Wash runs over the deck of a small survey boat, and its hatch needs a raised rim that the lid's gasket closes on. The opening is 216 x 404 mm, its corners cut at 45° by 42.5 mm and rounded to 11 mm. It passes through a 3 mm aluminium frame, whose top face is the datum, and a 2.4 mm ASA deck beneath. Four shallow ribs, 0.9 mm high, stand on its long sides, 60 mm from the middle. When the lid is shut, the face behind its 6 mm sponge gasket lies 14 mm above the datum. The sponge is 10 mm wide and should be squeezed by a third, which pushes back with about 0.5 N per mm. The lid leaves room from 95 to 114 mm from the middle across, and from 189 to 207 mm lengthwise. Knobs hold it every 200 mm or less. 200 a year.

A rim machined with the frame would waste most of a thick plate. Flat bar, 3 x 20 mm, bent the easy way into a hoop does the job; its ends meet in the middle of a short side and are welded and dressed flush.

A third of 6 mm is 2 mm of squeeze, so the edge must stand 10 mm above the frame. The other 10 mm pass through frame and deck, which gives 5.4 mm of bonded height, and end below the deck. On edge, the bar is stiff where the seal needs it: over 200 mm, 0.5 N/mm bends it by about 0.07 mm, little beside 2 mm of squeeze.

A bent hoop scatters, so I draw it 1 mm smaller than the opening all round and fill the gap with structural adhesive. The opening's ribs centre it across. Lengthwise nothing does, so plastic wedges hold the gaps at both ends equal; they come out once the adhesive holds, and their slots are filled. Powder coat protects the rest; the bonded band stays bare.

The model, in OpenSCAD:

```openscad
// Hatch upstand. A hoop of flat bar on edge, bonded all round in the opening: it keeps wash out, and stays straight from knob to knob under the gasket.
// z = 0 is its lower edge, 10 below the frame's top face.

$fn = 96;

eps = 0.01;

opening_half = [108, 202];
opening_corner = 42.5;
opening_radius = 11;
upstand = [3, 20];
upstand_glue = 1;  // room all round for the scatter of the bent hoop, filled with a two-part structural polyurethane adhesive
upstand_line = upstand_glue + upstand[0] / 2;  // from the opening's edge to the middle of the upstand


module octagon(half, corner) {
    x = half[0];
    y = half[1];
    polygon([
        [x - corner, -y], [x, corner - y], [x, y - corner], [x - corner, y],
        [corner - x, y], [-x, y - corner], [-x, corner - y], [corner - x, -y]
    ]);
}


// The opening with its rounded corners, set in by inset.
module opening(inset = 0) {
    offset(r = opening_radius - inset)
        offset(delta = -opening_radius)
            octagon(opening_half, opening_corner);
}


// A ring about the upstand's middle line.
module hatch_ring(width, height) {
    difference() {
        linear_extrude(height)
            opening(upstand_line - width / 2);
        translate([0, 0, -eps])
            linear_extrude(height + 2 * eps)
                opening(upstand_line + width / 2);
    }
}


hatch_ring(upstand[0], upstand[1]);
```
